To see table edges, a serving robot carries a 75 g depth camera, 90 by 25 by 25 mm, that looks forward and 30 degrees upward from the front of its deck. The datum is midway between two M4 threads in the deck, 30 mm to either side; from there the centre of the camera's back lies 20.2 mm forward and 40.8 mm up, with two M3 threads 22.5 mm to either side of it. From 28 mm ahead of the datum to its front edge at 52 mm the deck is only 78 mm wide, a computer board begins 38 mm behind the datum, screwdrivers come from above and behind, bumps reach 3 g, and one bracket goes into each of 3,000 robots a year.

One bend is enough. A 76 mm wide strip of 1.52 mm DC01, laser-cut and zinced, lies on the deck and folds up into a leg parallel to the camera's back. It stays inside the 78 mm deck.

The camera looks upward, so the leg leans back over its own foot. The fold therefore lies about 44 mm ahead of the screws, and the foot runs back beneath the leg and out behind it. The two deck screws stand clear of the leg's top edge, and a driver reaches them straight from above. The foot ends 8 mm behind them, well short of the computer. The camera goes onto the leg before the bracket goes onto the deck: a driver for the camera's screws slopes down 30 degrees to the rear, and there would meet the computer board after about 63 mm.

The leg ends 9 mm above the camera's middle, which covers the screw line without standing over the camera. At 3 g the camera weighs about 2 N, so the sheet needs neither rib nor gusset. Holes of 4.5 and 3.4 mm give the screws normal clearance.

The model, in OpenSCAD:

```openscad
// Camera bracket, in the robot's axes: its front is -y, up is +z. The datum between the deck's M4 threads is at (0, -208, 184.66).

$fn = 96;
GA16 = 1.52;
GA12 = 2.66;
CLEAR_M3 = 3.4;
CLEAR_M4 = 4.5;
CAMERA_AT = [0, -255, 241];
CAMERA_TILT = 30;
DECK_Z = 182;
DECK_TOP = DECK_Z + GA12;
CAMERA_FEET = [[30, -208], [-30, -208]];
CAMERA_BACK = 31;
CAMERA_SCREW_X = 22.5;
WIDTH = 76;

// The top edge of the camera's plate, on the camera's side.
y = CAMERA_AT[1] + 9 * sin(CAMERA_TILT) + CAMERA_BACK * cos(CAMERA_TILT);
z = CAMERA_AT[2] + 9 * cos(CAMERA_TILT) - CAMERA_BACK * sin(CAMERA_TILT);

module camera() {
    translate(CAMERA_AT) rotate([90 - CAMERA_TILT, 0, 0]) children();
}

function arc(centre, r, from, to, steps = 32) =
    [for (i = [0:steps]) let (a = from + (to - from) * i / steps) centre + r * [cos(a), sin(a)]];

// The section of the bent sheet, in y and z; inside radius one thickness.
module folded(t) {
    corner = y - (z - DECK_TOP) * tan(CAMERA_TILT);
    end = CAMERA_FEET[0][1] + 8;
    centre = [corner + 2 * t / tan((90 - CAMERA_TILT) / 2), DECK_TOP + 2 * t];
    polygon(concat(
        [[y, z]],
        arc(centre, 2 * t, 180 - CAMERA_TILT, 270),
        [[end, DECK_TOP], [end, DECK_TOP + t]],
        arc(centre, t, 270, 180 - CAMERA_TILT),
        [[y + t * cos(CAMERA_TILT), z - t * sin(CAMERA_TILT)]]
    ));
}

difference() {
    rotate([90, 0, 90])
        linear_extrude(WIDTH, center = true)
            folded(GA16);
    for (p = CAMERA_FEET)
        translate([p[0], p[1], DECK_TOP])
            cylinder(d = CLEAR_M4, h = 6, center = true);
    camera()
        for (x = [-CAMERA_SCREW_X, CAMERA_SCREW_X])
            translate([x, 0, -CAMERA_BACK])
                cylinder(d = CLEAR_M3, h = 6, center = true);
}
```
